A 57 g camera head must be shielded from the rotors of its quadcopter. At hover they shake at 270 Hz, and the head should resonate below half of that. It hangs on four of these pieces: two at the rear with upright axes, two at the front with axes across the aircraft.

Each sits in a 4.2 mm hole in a 1.5 mm wall of the head. A shoulder screw, 2.5 mm thick with a 5.5 mm shoulder, passes through it to the frame. So there are 2 mm on either side of the wall, up to a fixed face at one end and a 4.4 mm screw head at the other. At the front pair the outer end lies in a 6.4 mm recess.

Full thrust presses the head down with 2.9 N, half of it on the front pair, and it may sink 0.3 mm. No rattle, from frost to summer heat. 20,000 a year.

Silicone keeps its softness from frost to heat, so I take it at 25 Shore A, pressed in a split mould.

A solid bush in 2 mm of space would be too stiff. Each side is therefore a hollow cone, 3.6 mm wide at its end and 5.4 mm at the wall, with a skin about 0.85 mm thick at its widest. I estimate 9 N/mm along the axis and 3.2 across, still to be measured. The rear pair is stiffer vertically than the front pair, so the head rocks, and each pair swings about half of its 57 g. The two upright pieces add up to 18 N/mm, which puts the rear at 126 Hz, below the 135 Hz limit; the two crosswise ones, with 6.4 N/mm, put the front at 75 Hz. At 30 Shore A, with 11 N/mm a piece, the rear would come to 140 Hz.

The front pair then sinks 1.45 N / 6.4 N/mm = 0.23 mm. The hollow clears the screw's shoulder by 0.3 mm at the waist, so the screw does not touch there in flight.

Free, the piece is 6.3 mm long. The 5.5 mm shoulder squeezes it by 0.8 mm, which prevents rattle. It is soft enough to strip off its core pin and to fold through the hole.

The model, in build123d:

```python
"""Damper."""

from build123d import *

SWELL = 0.2  # a silicone lip is thicker by this share when free than as fitted
DAMPER_D, DAMPER_WAIST, DAMPER_BORE, DAMPER_LIP, DAMPER_GRIP = 5.4, 4.2, 2.5, 2, 1.5  # as fitted
DAMPER_H = 2 * DAMPER_LIP + DAMPER_GRIP
DAMPER_CONE = [(3.6, 0.2), (DAMPER_D, 1.5), (DAMPER_D, DAMPER_LIP), (DAMPER_WAIST, DAMPER_LIP)]  # diameter and height of its lower half
DAMPER_HOLLOW = [(DAMPER_BORE, 0.4), (3.7, 1.25), (3.7, 1.5), (3.1, 1.9)]


def turned(profile):
    """A solid of revolution about z from (diameter, z) points."""
    with BuildPart() as part:
        with BuildSketch(Plane.XZ):
            Polygon(*[(d / 2, z) for d, z in profile], align=None)
        revolve(axis=Axis.Z)
    return part.part


def damper_ends(half):
    """A run of (diameter, z) points up the free damper, from those of its lower half."""
    half = [(half[0][0], -SWELL * DAMPER_LIP), *half]
    return half + [(d, DAMPER_H - z) for d, z in reversed(half)]


with BuildPart() as damper:
    add(turned(damper_ends(DAMPER_CONE) + damper_ends(DAMPER_HOLLOW)[::-1]))

result = damper.part
```
